Three pillars hold the motor plate of a welding positioner 76 mm behind the plate that carries its spindle. At 60 machines that makes 180 pillars a year.

At the front each meets an M8 stud that stands 12 mm out of the carrier. At the rear an M8 screw clamps the motor plate. Two of the plate's three holes are slots, 12 mm long and 9 mm wide, for setting the gear mesh, and the pillar's end must bear all round them. A gear of 242 mm diameter turns between the pillars; the nearest pillar axes are 135 mm from its centre. The drive pushes sideways on the motor plate with up to 500 N. It is dry and closed in.

Hexagon bar gives a spanner grip along the whole length with no milling, so each pillar is just cut off, faced and tapped on the lathe. Free-cutting steel suits the two deep threads, and zinc plating keeps rust off.

The size across flats is caught between two neighbours. At 17 mm the end leaves 2.5 mm of metal beyond each end of a centred 12 mm slot. The corners reach 9.8 mm from the axis, which passes the gear by about 4 mm.

The faces are 76 mm apart. Each end has 14 mm of full M8 thread, drilled a little deeper for the tap, so the 12 mm stud doesn't bottom.

Shared by three, 500 N bends each pillar with 167 N × 38 mm = 6.3 N m. That is about 13 MPa at the drilled ends.

The model, in FreeCAD:

```python
"""Pillar. Hexagon bar, tapped at both ends"""

import math

import FreeCAD as App
import Part
from FreeCAD import Vector

PLATE = 8
SHELL_T = 3
PITCH = {3: 0.5, 4: 0.7, 5: 0.8, 6: 1, 8: 1.25, 10: 1.5}
TAP_DRILL = {3: 2.5, 4: 3.3, 5: 4.2, 6: 5, 8: 6.8, 10: 8.5}
HEAD_FRONT = -34
RIB_Y = HEAD_FRONT + SHELL_T + PLATE  # rear face of the plate that carries the spindle
GEAR_Y = 33
GEAR_W = 14
GEAR_REAR = GEAR_Y + GEAR_W
MOTOR_PLATE_Y = GEAR_REAR + 6
PILLAR_AF = 17
PILLAR_THREAD = 14


def tapped(d, depth):
    """A blind thread, drilled three pitches deeper, running down from z = 0."""
    core, floor = TAP_DRILL[d], depth + 3 * PITCH[d]
    down = Vector(0, 0, -1)
    thread = Part.makeCylinder(d / 2, depth, Vector(0, 0, 0), down)
    drill = Part.makeCylinder(core / 2, floor, Vector(0, 0, 0), down)
    tip = Part.makeCone(core / 2, 0, 0.3 * core, Vector(0, 0, -floor), down)
    return thread.multiFuse([drill, tip]).removeSplitter()


length = MOTOR_PLATE_Y - RIB_Y
radius = PILLAR_AF / 2 / math.cos(math.radians(30))
corners = [
    Vector(radius * math.cos(math.radians(60 * k)), radius * math.sin(math.radians(60 * k)), 0)
    for k in range(6)
]
hexagon = Part.Face(Part.makePolygon(corners + corners[:1]))
pillar = hexagon.extrude(Vector(0, 0, length))

hole = tapped(8, PILLAR_THREAD)
pillar = pillar.cut(hole.translated(Vector(0, 0, length)))
pillar = pillar.cut(hole.rotated(Vector(0, 0, 0), Vector(1, 0, 0), 180))

result = pillar
Part.show(result)
```
